Each travel drive of a tracked undercarriage has a fast planetary stage with five planets. This is one of them.

- It meshes with a sun of 23 teeth and a ring of 67, both module 2, 20 degrees, spur. Its centre is 45 from the sun's.
- It runs on a caged needle row, 26 inside, 30 outside, 17 long, with no outer ring of its own.
- A hardened washer, 35 across, lies below it and a hardened plate above, 17.3 apart.
- The next planets' centres are 52.9 away.
- Load at stall, before the motor's losses, in either direction: 3.5 kN at each of the two meshes, so 6.9 kN on the needles.
- Speed on its post: 590 rpm at full travel speed.
- Gear oil, closed housing, 500 a year.

The centre distance sets the teeth: 2 × 45 / 2 − 23 = 22. That makes 48 mm over the tips and leaves 4.9 mm to the next planet.

The needles run straight on the gear, so its bore has to be a bearing race. 16MnCr5, case hardened, gives hard flanks and a hard bore over a tough core. The bore is ground to 30.02 after hardening. A separate outer ring would have to come out of the rim, which is only 4.5 mm between bore and tooth root.

The gear is 17 wide, as long as the needles, with 0.3 mm of end float between washer and plate. The teeth are cut 0.15 mm thin for backlash, as they mesh with sun and ring at once. The blank is a plain turned ring with its edges broken by 0.5, so the hob can run straight through.

CAD program (CadQuery, mm):

```python
"""First planet."""

import math
import cadquery as cq

MODULE = 2
BACKLASH = 0.15
PLANET_Z = 22
NEEDLE_OD = 30
NEEDLE_L = 17
NEEDLE_PLAY = 0.02
ROWS1 = 1
PLANET1_W = ROWS1 * NEEDLE_L


def polar(radius, degrees):
    return (radius * math.cos(math.radians(degrees)), radius * math.sin(math.radians(degrees)))


def broken(radius, start, end, by):
    """A cylinder's contour with both edges broken; by is negative for a bore."""
    return [(radius - by, start), (radius, start + abs(by)), (radius, end - abs(by)), (radius - by, end)]


def flank(module, teeth, thin, radius, angle=20):
    """Half the angle that an involute tooth takes at a radius; thin is its backlash."""
    pressure = math.radians(angle)
    at = math.acos(min(1, module * teeth / 2 * math.cos(pressure) / radius))
    return math.degrees((math.pi / 2 - thin / module) / teeth + math.tan(pressure) - pressure - math.tan(at) + at)


def gear(module, teeth, thin, root=None, tip=None, angle=20):
    """The outline of a spur gear with a tooth on +x; with negative backlash, the room inside a ring gear or splined bore."""
    root, tip = root or module * (teeth / 2 - 1.25), tip or module * (teeth / 2 + 1)
    foot = max(root, module * teeth / 2 * math.cos(math.radians(angle)))
    low, mid, high = [(r, flank(module, teeth, thin, r, angle)) for r in (foot, 0.6 * foot + 0.4 * tip, tip)]
    step = 360 / teeth
    sketch = cq.Workplane("XY").moveTo(*polar(root, -low[1]))
    for k in range(teeth):
        a = 360 * k / teeth
        if foot > root:
            sketch = sketch.lineTo(*polar(foot, a - low[1]))
        sketch = (
            sketch.threePointArc(polar(mid[0], a - mid[1]), polar(tip, a - high[1]))
            .threePointArc(polar(tip, a), polar(tip, a + high[1]))
            .threePointArc(polar(mid[0], a + mid[1]), polar(foot, a + low[1]))
        )
        if foot > root:
            sketch = sketch.lineTo(*polar(root, a + low[1]))
        sketch = sketch.threePointArc(polar(root, a + step / 2), polar(root, a + step - low[1]))
    return sketch.close()


def tip_radius(teeth, module=MODULE):
    return module * (teeth / 2 + 1)


PLANET_BORE = NEEDLE_OD + NEEDLE_PLAY
width = PLANET1_W

wheel = (
    cq.Workplane("XZ")
    .polyline(broken(tip_radius(PLANET_Z), 0, width, 0.5) + broken(PLANET_BORE / 2, 0, width, -0.5)[::-1])
    .close()
    .revolve(360, (0, 0, 0), (0, 1, 0))
)

# The teeth run out past the blank, which gives them their tips and broken edges
teeth = gear(MODULE, PLANET_Z, BACKLASH, tip=tip_radius(PLANET_Z) + 0.1 * MODULE).extrude(width)

result = wheel.intersect(teeth)
```
